Two boards of white LEDs light the guests' faces for a photo booth's camera, and this pane must turn their points of light into one even, glare-free surface. It sits behind a window of 364 x 92 mm with 28 mm corners in a sheet-metal front; measured from the window's centre, the box's walls are 191.5 mm to each side and 54.5 mm up, a tablet's top edge lies 51.5 mm down, and the boards, each 112 x 74 mm with its middle 83 mm to the side, stand 22 mm behind the pane. The camera looks out through the centre, where a lens ring with a body of 49.8 mm is held by the pane. The LEDs give off about 11 W indoors, and the yearly need is 150.

Opal acrylic scatters the light through its whole thickness, and laser cutting leaves a clean edge without further work. At 3 mm the pane is stiff enough to carry the light lens ring, and with 22 mm of air behind it the spots of the LEDs can spread before they reach it.

The pane is bonded behind the front, so it overlaps the window by 5 mm all round: 374 x 102 mm, with 33 mm corners that follow the window's. More overlap isn't possible, because the lower edge already stops 0.5 mm above the tablet. To the walls it keeps at least 3 mm.

A 50 mm hole in the middle takes the lens ring's body with 0.1 mm of play a side, which centres the ring on the camera. With these boards the pane won't be evenly lit. They end 139 mm from the centre, 43 mm short of the window's ends, and there the pane gets only about 4% of the direct light that it gets in front of a board's middle; the 54 mm between the boards leaves it dim above and below the lens ring too. No pane can make up for that, so the boards' designer is asked for two boards of 183 x 96 mm on the same screws, with their middles 92.5 mm to the side. These reach 2 mm past the window's edge, so that LEDs can stand right along it, and they leave only 2 mm between them, with a half-round notch of 27 mm radius in each for the camera's lens. The LEDs must stand closer together along the window's edge and round the notch, as light comes from one side only there. The boards' outer corners are rounded to 30 mm, to follow the window's. The gussets welded in the box's upper corners would still catch them when the box is drawn straight off forward, so the box's designer is asked to have it lifted 35 mm once it is 50 mm out, which clears the boards by about 6 mm, and put back the same way. How even the light looks is to be tested with the boards lit.

CAD program (FreeCAD, mm):

```python
"""Diffuser."""

import FreeCAD as App
import Part
from FreeCAD import Vector

LIGHT_W = 364
LIGHT_H = 92
LIGHT_R = 28
DIFFUSER_T = 3
DIFFUSER_LAP = 5
BEZEL_BODY_D = 50

width = LIGHT_W + 2 * DIFFUSER_LAP
height = LIGHT_H + 2 * DIFFUSER_LAP

pane = Part.makeBox(width, height, DIFFUSER_T, Vector(-width / 2, -height / 2, 0))
corners = [
    e for e in pane.Edges
    if e.BoundBox.ZLength > DIFFUSER_T / 2
]
pane = pane.makeFillet(LIGHT_R + DIFFUSER_LAP, corners)
pane = pane.cut(Part.makeCylinder(BEZEL_BODY_D / 2, DIFFUSER_T))

result = pane
Part.show(result)
```
